This socket turns the kingpin nut of a skateboard truck and sits in the end of a nylon arm. Take the arm's end face, 25.5 mm across, as datum.

Into the arm: a hexagonal seat 15.43 mm across flats, 8 mm deep, corners rounded to 2.3 mm, then a ribbed hole of 8.93 mm to a depth of 28.5 mm. The ribs can yield.

Outward: a nut 14.29 mm across flats and up to 9 mm high. Its 9.53 mm bolt can stand 7 mm beyond it. Round the nut there is 22 mm of free width for the first 11 mm above its seat; the arm must stay out of that space.

The hand brings 20 N m of torque and 7.2 N m of prying at the seat. Expect rain and sweat. Quantity: 50,000 a year.

Torque and wear at the nut's corners call for hardened steel: 42CrMo4, cold formed, then nickel-chrome plated against rain. Forming needs hollows without undercuts.

The hexagon is 0.2 mm over the nut and 10 mm deep, with a chamfered mouth. Behind it an 11 mm relief runs to 18 mm from the mouth for the bolt's end. The 20 mm outside leaves 1.6 mm at the hexagon's corners and stays inside the 22 mm. At 13 mm long it keeps the arm clear of the nut's surroundings.

The tail is a 15.5 mm hexagon, 7.5 mm long, tight in its seat, with blunt corners that clear the seat's radii. The relief reaches into it. Taken as a 15.5 / 11 mm tube it sees 37 MPa at 20 N m.

A 9 mm spigot, to be knurled, runs on to 28 mm. Its middle is 14 mm from the hexagon's, so prying puts about 510 N on its side.

CAD program (FreeCAD, mm):

```python
"""Kingpin socket."""

import FreeCAD as App
import Part
from FreeCAD import Vector
from math import cos, radians, sin, tan

INCH = 25.4
EDGE = 0.5


class Tail:
    """What is pressed into an arm: a hexagon against turning, and beyond it a knurled spigot against prying and pulling."""

    def __init__(self, af, hex_l, spigot_d, length):
        self.af = af
        self.hex_l = hex_l
        self.spigot_d = spigot_d
        self.length = length


class Socket:
    def __init__(self, nut, d, length, hex_depth, relief_d, relief_depth, tail):
        self.nut = nut  # across flats
        self.d = d
        self.length = length  # outside the body
        self.hex_depth = hex_depth
        self.relief_d = relief_d  # room for the bolt's end
        self.relief_depth = relief_depth
        self.tail = tail


CROSS_TAIL = Tail(af=15.5, hex_l=7.5, spigot_d=9, length=28)
TAIL_ROUND = 1.09
KINGPIN = Socket(9 / 16 * INCH, d=20, length=13, hex_depth=10, relief_d=11, relief_depth=18, tail=CROSS_TAIL)
NUT_PLAY, MOUTH, RELIEF_CONE = 0.2, 0.2, 1


def across_corners(af):
    return af / cos(radians(30))


def make_hexagon(af, z, height):
    """Hexagonal prism standing on z, with a corner on the x axis."""
    r = across_corners(af) / 2
    points = [Vector(r * cos(radians(a)), r * sin(radians(a)), z) for a in range(0, 360, 60)]
    return Part.Face(Part.makePolygon(points + points[:1])).extrude(Vector(0, 0, height))


def tail_profile(tail):
    """Half section of a tail, from its end to its shoulder at z = 0, before its flats are formed."""
    corner, spigot = TAIL_ROUND * tail.af / 2, tail.spigot_d / 2
    return [(0, -tail.length), (spigot - EDGE, -tail.length), (spigot, 2 * EDGE - tail.length), (spigot, -tail.hex_l - EDGE), (spigot + EDGE / 2, -tail.hex_l),
            (tail.af / 2 - EDGE, -tail.hex_l), (corner, 2 * EDGE - tail.hex_l), (corner, 0)]


def make_flats(tail):
    """What the die's hexagon takes off the round tail."""
    blank = Part.makeCylinder(tail.af, tail.hex_l, Vector(0, 0, -tail.hex_l))
    return blank.cut(make_hexagon(tail.af, -tail.hex_l, tail.hex_l))


def socket_profile(s):
    """Half section of a socket, from the end of its tail round to the floor of its relief."""
    r, flat, relief = s.d / 2, (s.nut + NUT_PLAY) / 2, s.relief_d / 2
    mouth, step, floor = across_corners(flat) + MOUTH, s.length - s.hex_depth, s.length - s.relief_depth
    return [*tail_profile(s.tail), (r, 0), (r, s.length - EDGE), (r - EDGE, s.length),
            (mouth, s.length), (flat, s.length - (mouth - flat) * tan(radians(30))), (flat, step),
            (relief, step - RELIEF_CONE), (relief, floor + RELIEF_CONE), (relief - RELIEF_CONE, floor), (0, floor)]


s = KINGPIN

nut_hexagon = make_hexagon(s.nut + NUT_PLAY, s.length - s.hex_depth, s.hex_depth)

points = [Vector(x, 0, z) for x, z in socket_profile(s)]
section = Part.Face(Part.makePolygon(points + points[:1]))
socket = section.revolve(Vector(0, 0, 0), Vector(0, 0, 1), 360)
socket = socket.cut(make_flats(s.tail)).removeSplitter()
socket = socket.cut(nut_hexagon)

result = socket
Part.show(result)
```
